Elbow and wrist of a hand-guided arm are each parked by a caliper that grips a disc. The disc turns with the joint's spindle but must float along it, so that both pads bear.

From the spindle's axis:
- Hub: 60 mm diameter.
- Drive: six bobbins of 11 mm on an 80 mm circle, the first at 30°, with 5.5 mm between their heads and the flange; at least 1 mm of float.
- A stop dog, 32 mm wide, passes through the disc at 0°, from radius 43 to 64 mm.
- Pads: 22 mm in diameter, centred at radius 95 mm, 5.6 mm apart when open.
- The caliper's heel begins at radius 115 mm.
- Brake torque: up to 110 N m.
- Paper dust; the braking faces cannot be painted. 240 a year.

Bare braking faces call for a steel that resists rust, so the disc is stainless 420, laser-cut from 4 mm sheet. That thickness leaves 1.5 mm of float on the bobbins and 0.8 mm to each open pad.

The outside is 220 mm. It covers the pads' track, which ends at radius 106 mm, and stays 5 mm inside the caliper's heel. The bore is 61 mm, so the hub never carries the disc. The six 11.4 mm holes do: 110 N m at 40 mm is 2.75 kN, and even on two bobbins that is only about 31 MPa of bearing pressure.

The dog gets an opening 34 mm wide that reaches radius 70 mm. It runs into one of six curved windows, which take out weight between radius 66 and 78 mm, inboard of the track. Thirty-six 6 mm holes in the track give dust a way out.

CAD program (OpenSCAD, mm):

```openscad
// Arm disc.

$fn = 96;

ARM_SWING = 150;
DISC_T = 4;
STOP_HEAD = [36, 7.5];
HOLDER_W = 50;
DOG_IN = 43;
DOG_OUT = 64;
DOG_CORNER = 5;
ARM_FLANGE_D = 130;
ARM_PILOT = [60, 3];
ARM_DISC_D = 220;
ARM_PAD_R = 95;
ARM_BOBBINS = 80;
WRIST_FLAT = 43;
PAD_D = 22;
BOBBIN_D = 11;

PEG_R = WRIST_FLAT + HOLDER_W / 2;
DOG_W = round(10 * (2 * PEG_R * sin(180 - ARM_SWING) - STOP_HEAD[0])) / 10;

d = ARM_DISC_D;
bore = ARM_PILOT[0] + 1;
pcd = ARM_BOBBINS;
start = 30;
windows = [ARM_FLANGE_D / 2 + 1, ARM_PAD_R - PAD_D / 2 - 6];
eps = 0.01;

function polar(r, degrees) = r * [cos(degrees), sin(degrees)];

function arc(centre, r, from, to, steps = 36) =
    [for (i = [0 : steps]) centre + polar(r, from + (to - from) * i / steps)];

module holes(pcd, count, d, start = 0) {
    for (k = [0 : count - 1])
        rotate(start + 360 * k / count)
            translate([pcd / 2, 0])
                circle(d = d);
}

// The spindle's axis is the origin.
module dog_outline(grow = 0, reach = DOG_OUT) {
    corner = DOG_CORNER + grow;
    width = DOG_W + 2 * grow;
    intersection() {
        translate([DOG_IN - grow, -width / 2])
            offset(r = corner)
                offset(delta = -corner)
                    square([reach, width]);
        circle(r = reach, $fn = 360);
    }
}

// Curved slot with round ends, from radius r[0] to r[1].
module slot_arc(r, from, sweep) {
    mid = (r[0] + r[1]) / 2;
    end_r = (r[1] - r[0]) / 2;
    to = from + sweep;
    polygon(concat(
        arc([0, 0], r[1], from, to),
        arc(polar(mid, to), end_r, to, to + 180),
        arc([0, 0], r[0], to, from),
        arc(polar(mid, from), end_r, from + 180, from + 360)
    ));
}

linear_extrude(height = DISC_T)
    difference() {
        circle(d = d, $fn = 360);
        circle(d = bore, $fn = 180);
        holes(pcd, 6, BOBBIN_D + 0.4, start);
        holes(d - 20, 18, 6);
        holes(d - 48, 18, 6, 10);
        for (k = [0 : 5])
            slot_arc(windows, start + 60 * k + 12, 36);
        dog_outline(1, DOG_OUT + 6);
    }
```
